When a pool robot is hauled out by its head, one piece under the head has to carry the whole body, 150 N, and keep fingers out of the pump above it. The head's journal ends in a flat foot, which is the datum: 91.7 mm outside, 87.4 mm inside, with three screw bosses at radius 36 mm inside it and a 52 mm water throat in the middle. Around the journal hangs the body's ring, whose lower face lies 0.5 mm above the datum and reaches from radius 46.7 to 49.4 mm; it sits in a 100 mm bore. The pump shaft ends 2 mm above the datum and the blades start 10 mm above it. About 69 L/min of chlorinated water passes upward. Output is 30,000 a year.

A flat disc can do both jobs, if the guard in its throat is close enough. At 98.6 mm across it passes the bore and reaches 2.6 mm under the ring, with the 0.5 mm gap left open so that it doesn't rub in normal running.

Lifting loads the rim about 12 mm outside the screws. Spread round their circle, 150 × 12 / 226 = 8 N mm per mm, which gives 6 MPa in a 2.8 mm disc. Near the three screws it is several times more, so I choose glass-filled polypropylene, which also takes up hardly any water. A low rim enters the journal with 0.2 mm to spare and centres the disc.

Across the throat, eight 2 mm spokes and a single ring would leave gaps of up to 9.5 mm radially and 18 mm along the ring. That is open for the water, but a child's finger would go through, and the blades turn only 12.8 mm above the guard's lower face. So the spokes carry three 2 mm rings, at mean radii of 10, 15.5 and 21.25 mm. No gap is wider than 3.9 mm, and the 1,210 mm² left open pass the water at just under 1 m/s. The guard stays flush with the disc, clear of the shaft. It is moulded, parted on its upper face. Upright walls would drag in the mould, so disc, guard and rim have 1° of draft and narrow away from that face, while the screw holes widen.

The part in CadQuery (millimetres):

```python
"""Swivel retainer. A disc under the ring's hub, with a finger guard over the pump's eye. Origin on its top.."""

from math import cos, radians, sin
import cadquery as cq

CLEAR = 3.3
DECK_BORE_R = 50
JOURNAL_R = 46
THROAT_R = 26
RETAINER_SCREW_R = 36
RETAINER_T = 2.8
GUARD_RINGS = (10, 15.5, 21.25)  # mean radii: they keep a child's finger from the blades
LEAN = 0.05  # 1 degree of draft over the disc's thickness, away from its upper face


def around(radius, count, first=0):
    return [(radius * cos(radians(first + 360 * k / count)), radius * sin(radians(first + 360 * k / count))) for k in range(count)]


def turned(*points):
    return cq.Workplane("XZ").polyline(points).close().revolve(360, (0, 0), (0, 1))


RETAINER_SCREWS = around(RETAINER_SCREW_R, 3, 90)

# disc, and the guard's rings and hub
retainer = turned((0, -RETAINER_T), (5.5 - LEAN, -RETAINER_T), (5.5, 0), (0, 0))
for inner, outer in [(THROAT_R, DECK_BORE_R - 0.7), *((r - 1, r + 1) for r in GUARD_RINGS)]:
    retainer = retainer.union(
        turned((inner + LEAN, -RETAINER_T), (outer - LEAN, -RETAINER_T), (outer, 0), (inner, 0))
    )

# spigot, which enters the head's journal
retainer = retainer.union(
    turned((JOURNAL_R - 4.3, 0), (JOURNAL_R - 2.5, 0), (JOURNAL_R - 2.54, 2), (JOURNAL_R - 4.26, 2))
)

# spokes
spokes = cq.Workplane("YX").polarArray(16, 0, 360, 8).rect(23, 2).extrude(RETAINER_T, taper=1)
retainer = retainer.union(spokes)

# screw holes
hole = cq.Solid.makeCone(CLEAR / 2 + LEAN, CLEAR / 2, RETAINER_T, pnt=cq.Vector(0, 0, -RETAINER_T))
holes = cq.Workplane("XY").pushPoints(RETAINER_SCREWS).eachpoint(lambda loc: hole.moved(loc))
retainer = retainer.cut(holes)

result = retainer
```
